A condenser fan of 190 mm diameter blows back over a compressor, and this part holds its motor, about 10 N, with the axis 142.5 mm above the cabinet floor. Distances run from the motor's mounting plane: the blades are 39.5 mm in front, the 84 mm motor body reaches 22 mm forward through the plane and has four M4 ears on a 52 mm radius at 45°, the floor has 4.2 mm holes 18.5 mm behind at x = ±85, and the compressor begins 50 mm behind. A refrigerant line passes just outside x = 127, the air is warm and may be damp, as much of the air stream as possible must stay open, and 2,000 a year are wanted.

Ten newtons is a light load, so open area and a stiff frame matter more than strength. I use 1.52 mm galvanised steel, laser-cut and bent in one piece.

The plate is 224 mm wide and 254 mm high, with a 196 mm round window that leaves 3 mm round the fan's path. Four diagonal arms run to the motor. They are 14 mm wide because each carries an M4 clinch nut in a 5.4 mm hole, which leaves 4.3 mm of steel on both sides. Together they block about 12% of the ring between motor and frame.

An 86 mm hole lets the motor body through with 1 mm all round, and a 5 mm ring ties the arms together there.

Side flanges of 14 mm stiffen the frame where it is narrowest. A 30 mm foot turns back along the floor, with two 2.7 mm pilot holes for tapping screws from below. It ends well short of the compressor.

The model, in CadQuery:

```python
"""Fan stand. A frame as wide as the air stream, with four arms to the motor.

The cabinet floor lies at z = 21.52, and the motor's mounting plane, which is
the sheet's rear face, at y = 149.52; +y points back to the compressor.
"""

import cadquery as cq

THICK = 1.52
PILOT = 2.7
M4_CLINCH = 5.4
FOOT_H = 20
FLOOR_Z = FOOT_H + THICK
HAIRPINS = 8
TUBE_PITCH = 31.75
FIRST_TUBE = (27, 291)
FAN_Z = FIRST_TUBE[1] - HAIRPINS * TUBE_PITCH / 2
FAN_D = 190
STAND_Y = 148
STAND_W = 224
FAN_MOTOR_D, FAN_MOTOR_EARS = 84, 52

top = FAN_Z + STAND_W / 2
bend = 2 * THICK  # outer radius

# The sheet with its two side flanges, which stop short of the bottom bend
sides = (
    cq.Workplane("XY", origin=(0, STAND_Y, FLOOR_Z + bend))
    .box(STAND_W, 14, top - FLOOR_Z - bend, centered=(True, False, False))
    .edges("|Z and <Y")
    .fillet(bend)
    .faces("|Z or >Y")
    .shell(-THICK)
)

# The same sheet with its bottom flange, between the side bends
foot = (
    cq.Workplane("XY", origin=(0, STAND_Y, FLOOR_Z))
    .box(STAND_W - 2 * bend, 30, top - FLOOR_Z, centered=(True, False, False))
    .edges("|X and <Y and <Z")
    .fillet(bend)
    .faces("|X or >Y or >Z")
    .shell(-THICK)
)

# The fan's plane, with its axes along the four arms
fan = cq.Plane(origin=(0, STAND_Y, FAN_Z), xDir=(1, 0, 1), normal=(0, 1, 0))

window = (
    cq.Workplane(fan)
    .circle(FAN_D / 2 + 3)
    .circle(FAN_MOTOR_D / 2 + 6)
    .extrude(THICK)
    .cut(cq.Workplane(fan).rect(2 * FAN_D, 14).extrude(THICK))
    .cut(cq.Workplane(fan).rect(14, 2 * FAN_D).extrude(THICK))
    .edges("|Y")
    .fillet(3)
)
motor = cq.Workplane(fan).circle(FAN_MOTOR_D / 2 + 1).extrude(THICK)

fan_screws = (
    cq.Workplane(fan)
    .polarArray(FAN_MOTOR_EARS, 0, 360, 4)
    .circle(M4_CLINCH / 2)
    .extrude(THICK)
)
stand_screws = (
    cq.Workplane("XY", origin=(0, STAND_Y + 20, FLOOR_Z))
    .pushPoints([(-85, 0), (85, 0)])
    .circle(PILOT / 2)
    .extrude(THICK)
)

result = (
    sides.union(foot)
    .cut(window)
    .cut(motor)
    .cut(fan_screws)
    .cut(stand_screws)
)
```
